When the fuse operates, a spring drives this part out to trip a switch. It must be 10 mm across where it emerges, and end 35 mm beyond the contact.

Datum is the face the spring pushes on, at rest. The spring is 16.5 mm outside and 13.1 mm inside, and pushes with 80 N. The part slides in an 18 mm bore and in a 10.5 mm hole in a lid, whose underside is at 52 mm. A foil lies across the way at 55.5 mm; leave 1 mm of run-up, then tear it. The contact ends at 57.5 mm. A rubber sleeve, 14 mm outside, 9.5 mm inside and 10 mm long, rides on the part and stops it against the lid.

Until release, a 0.5 mm wire on the axis holds it back. The wire comes from behind and gets a head, 1 mm across and 0.4 mm high, at the front, which must not stand proud. Striker current passes through too. Make it for 20,000 links a year.

Free-cutting brass conducts and suits an automatic lathe. The collar is 17.5 mm across and 4 mm long, with 0.25 mm of play on each side in the bore. The sleeve sits against it, so its front is at 14 mm and meets the lid after 38 mm. That brings the tip from 54.5 to 92.5 mm, 35 mm beyond the contact.

The 10 mm nose stretches the sleeve slightly, which holds it on. Its tip tapers to 4 mm, to start the tear in the foil. A 12.5 mm spigot behind the collar centres the spring.

The wire would be hard to thread through a long 0.6 mm hole. So a 6 mm bore comes in from the back and its drill point leads the wire to a short 0.6 mm hole through the last 3 mm. At the tip a pocket, 2.5 mm wide and 1 mm deep, hides the head.

The part in build123d (millimetres):

```python
"""Striker pin. Striker pin; the bore's cone leads the wire through to the pocket of the nose, where its head lies."""

from math import radians, tan
from build123d import *

lid_t = 1
recess_h = 2
well_h = 2.5
pin_d, pin_out = 10, 35  # DIN 43625 striker, 80 N
collar_l, spigot_d, spigot_l, pin_chamfer, pin_play = 4, 12.5, 5, 0.5, 0.5
pin_bore, pin_floor, wire_hole, pocket_d, pocket_l, drill_angle = 6, 3, 0.6, 2.5, 1, 118
point_d, point_l = 4, 1.5
buffer_l = 10
housing_bore = 18
run_up = 1
stroke = pin_out + recess_h + run_up
collar_d = housing_bore - pin_play
nose_l = buffer_l + stroke + lid_t + well_h - run_up
bore_l = spigot_l + collar_l + nose_l - pocket_l - pin_floor


def drilling(d, depth):
    """The room that a twist drill leaves, from z = 0 down to its point."""
    with BuildPart() as room:
        with BuildSketch(Plane.XZ):
            Polygon((0, 0), (0, -depth), (d / 2, d / 2 / tan(radians(drill_angle / 2)) - depth), (d / 2, 0), align=None)
        revolve()
    return room.part


with BuildPart() as pin:
    with BuildSketch(Plane.XZ) as section:
        Polygon((0, -spigot_l), (spigot_d / 2, -spigot_l), (spigot_d / 2, 0), (collar_d / 2, 0), (collar_d / 2, collar_l), (pin_d / 2, collar_l),
                (pin_d / 2, collar_l + nose_l - point_l), (point_d / 2, collar_l + nose_l), (0, collar_l + nose_l), align=None)
        corners = section.vertices().filter_by(lambda v: v.X > 0)
        chamfer(corners.group_by(Axis.X)[-1] + corners.group_by(Axis.Y)[0], pin_chamfer)
    revolve()
    with Locations((0, 0, collar_l + nose_l)):
        CounterBoreHole(wire_hole / 2, pocket_d / 2, pocket_l)
    with Locations(Location((0, 0, -spigot_l), (180, 0, 0))):
        add(drilling(pin_bore, bore_l), mode=Mode.SUBTRACT)

result = pin.part
```
